- Job: earth a steel cover to the chassis above it, at three places, each time a drive tray is pushed in. 500 insertions, indoor air.
- Datum: underside of the cover, centre of the middle rear slot; x right and y back, seen from the front; mm.
- Cover sheet: 0.6 thick. Pairs of slots, 5.4 wide and 1.8 long, at x -33.8, 0 and 37.5; each pair at y 0 and y -10.9. Four more slots, in which the strip is to be seen from above: 7 wide and 2.8 long at x -25.2 and 27.2, y -1.6; 4.6 wide and 1.8 long at x -16.5 and 16.5, y -0.6.
- Chassis: 0.4 to 1.2 above the cover's top. It slides over the contacts from the rear to the front.
- Below: only 0.3 is free under the sheet behind the rear slots, but 2.4 under the front slots. The cover bends down from y 3.7.
- It must go in without tools or fasteners and stay put under rubbing.
- 200,000 a year.

Only thin spring material can give more than a millimetre over an 11 mm span, so the strip is 0.1 mm stainless 301, stamped in a progressive die. One base, 2.2 mm wide, joins all three fingers, so there is one piece to fit. It lies under the sheet behind the slots, within the 0.3 mm that is free, and four short tongues run forward from it.

Each finger is 4.6 mm wide in its 5.4 mm slot. It rises through the rear slot, arches 1.6 mm above the cover and dips into the front slot, where its foot hooks 0.6 mm under the edge. The widest gap therefore still presses it in 0.4 mm, the narrowest 1.2 mm.

Only the rear end is fixed. As the arch is pressed, the foot dips into the 2.4 mm that is free below it and can slide there, which spares the strip. A 45 degree step at the root bears on the slot's rear edge, so rubbing cannot drag the finger back and unhook it. The long rear slope meets the chassis first and leads it over the crest.

Stamped to the shape in which it sits in the cover, the strip would lie there without preload. Each root is therefore bent 5 degrees further up, so that base, slope and foot all press on the sheet. The model shows the strip free, as it leaves the die, with its feet 1.1 mm higher than they sit.

The model, in CadQuery:

```python
"""Finger strip, drawn free, as it leaves the die. x and y are the brief's; z = 0 is the middle of the base's thickness, 0.05 below the cover's underside.
Only TONGUE_Y, FINGER_Y and the y in SIGHT_SLOTS count from the cover's front edge, which lies at the brief's y -17.6."""

from math import copysign, cos, radians, tan
import cadquery as cq

LEAF_T = 0.1
LEAF_W = 4.6
LEAF_FREE = 5  # the root is bent so much further up than it sits, so that base, slope and foot press on the sheet
LEAF_ROOT = 1.4
LEAF_BASE = 3.6
LEAF_FOOT = (11.2, 12.4)
STRIP_X = (-37.5, 41)
TONGUE_Y = 16.6
LEAF_STEP, LEAF_STEP_R = 45, 0.5  # the root steps up against the rear slot's rear edge, which keeps the finger from sliding back
CREST, KNEE = (7.5, 1.8, 8), (10.7, 1.2, 0.5)  # forward of the rear slot, above the sheet, radius
SLOT_W = 1.8
FINGER_X, FINGER_Y = (-33.8, 0, 37.5), 17.6
COVER_T = 0.6
LUG_X = 16.5
LUG_SLOT = (4.6, 1.8)
SIGHT_SLOTS, SIGHT_SLOT = [(-25.2, 16), (27.2, 16)], (7, 2.8)
TONGUES = [(x, SIGHT_SLOT[0] - 2) for x, _ in SIGHT_SLOTS] + [(s * LUG_X, LUG_SLOT[0] - 2) for s in (-1, 1)]  # x, width


def span(u0, u1, v0, v1):
    """A rectangle between its edges."""
    return cq.Workplane("XY").center((u0 + u1) / 2, (v0 + v1) / 2).rect(abs(u1 - u0), abs(v1 - v0))


def formed(points, radii, t):
    """The section of sheet that is bent at the corners of its middle line."""
    points = [cq.Vector(u, w, 0) for u, w in points]
    ways = [(q - p).normalized() for p, q in zip(points, points[1:])]
    normals = [cq.Vector(-a.y, a.x, 0) for a in ways]

    def side(offset):
        """One face of the sheet: its start, three points for each bend, its end."""
        line = [points[0] + normals[0] * offset]
        for p, a, b, n, r in zip(points[1:-1], ways, ways[1:], normals, radii):
            inward = (b - a).normalized()
            half = a.getAngle(b) / 2
            centre = p + inward * (r / cos(half))
            scale = (r - offset * copysign(1, inward.dot(n))) / r
            bend = (p - a * (r * tan(half)), centre - inward * r, p + b * (r * tan(half)))
            line += [centre + (q - centre) * scale for q in bend]
        line.append(points[-1] + normals[-1] * offset)
        return [(q.x, q.y) for q in line]

    upper, lower = side(t / 2), side(-t / 2)[::-1]
    section = cq.Workplane("YZ").moveTo(*lower[-1])
    for line in (upper, lower):
        section = section.lineTo(*line[0])
        for i in range(1, len(line) - 1, 3):
            section = section.lineTo(*line[i]).threePointArc(line[i + 1], line[i + 2])
        if line is upper:
            section = section.lineTo(*line[-1])
    return section.close()


def arch_line(t):
    """The corners of a finger's middle line as it sits in sheet t thick: forward of the rear slot's middle, out, radius."""
    edge, flank = SLOT_W / 2, tan(radians(LEAF_STEP))
    slope = (CREST[1] - LEAF_T) / (CREST[0] - edge)
    run = (t + LEAF_T - slope * SLOT_W) / (flank - slope)
    return [(-LEAF_BASE, 0, 0), (-edge, 0, LEAF_STEP_R), (run - edge, flank * run, LEAF_STEP_R),
            *[(u, t + w, r) for u, w, r in (CREST, KNEE)], (LEAF_FOOT[0], 0, KNEE[2]), (LEAF_FOOT[1], 0, 0)]


def arch(t):
    """A finger's free section in y and z, turned up about its root, with y = 0 in the middle of its rear slot."""
    line = arch_line(t)
    root, shrink, lean = line[1][0], cos(radians(LEAF_FREE)), tan(radians(LEAF_FREE))
    free = [(root + shrink * (u - root - lean * w), shrink * (w + lean * (u - root))) for u, w, _ in line[1:]]
    return formed([(-u, w) for u, w in [line[0][:2], *free]], [r for *_, r in line[1:-1]], LEAF_T)


strip = span(*STRIP_X, LEAF_ROOT, LEAF_BASE).extrude(LEAF_T / 2, both=True)
for x, w in TONGUES:  # they show in the cover's four other slots
    tongue = span(x - w / 2, x + w / 2, TONGUE_Y - FINGER_Y, LEAF_ROOT).extrude(LEAF_T / 2, both=True)
    strip = strip.union(tongue)

finger = arch(COVER_T).extrude(LEAF_W / 2, both=True)
for x in FINGER_X:
    strip = strip.union(finger.translate((x, 0, 0)))

result = strip
```
